A telescope pier stands on two pairs of steel posts, each 120 mm square with 8 mm corner radii, and within a pair the posts' centres are 440 mm apart. No diagonal can be fitted between them, because cables and hands must pass, so cross members at 450 and 850 mm above the ground have to keep each pair from swaying when someone leans on the pier's top, 925 mm up, with 500 N. The pier is welded and painted and stands in unheated air; 48 of these members are used a year.

Without diagonals, the pair of posts stays upright only through stiff corners, so this member works in bending. I use mild steel S235 box section, 50 × 50 mm with a 3 mm wall, which welds to the steel posts.

The clear distance between the posts is 440 - 120 = 320 mm, and that is its length. Both ends are sawn square. The posts' flat sides are 104 mm wide between their corner radii, so a 50 mm section lands fully on the flat and can be welded all round.

The 500 N is shared by two pairs, so each post carries 125 N. At the lower member the corner moment is about 125 N × 0.37 m = 46 N m, and 46 000 / 8340 mm³ = 5.5 MPa. The section is chosen for stiffness, not strength. It needs no holes.

The part in build123d (millimetres):

```python
"""Pier rung."""

from build123d import *

CUT = Mode.SUBTRACT
TUBE = 50
TUBE_WALL = 3
PIER_POST = 120
PIER_Y = 220
PIER_BAR = 50


def hollow(width, height, wall, radius=0):
    """The section of a box tube."""
    with BuildSketch() as s:
        if radius:
            RectangleRounded(width, height, radius)
            RectangleRounded(width - 2 * wall, height - 2 * wall, radius - wall, mode=CUT)
        else:
            Rectangle(width, height)
            Rectangle(width - 2 * wall, height - 2 * wall, mode=CUT)
    return s.sketch


def member(plane, length, width=TUBE, height=TUBE, wall=TUBE_WALL, radius=0):
    """A length of box tube, centred on the plane of its section."""
    extrude(plane.offset(-length / 2) * hollow(width, height, wall, radius), amount=length)


with BuildPart() as p:
    member(Plane.XZ, 2 * PIER_Y - PIER_POST, PIER_BAR, PIER_BAR)

result = p.part
```
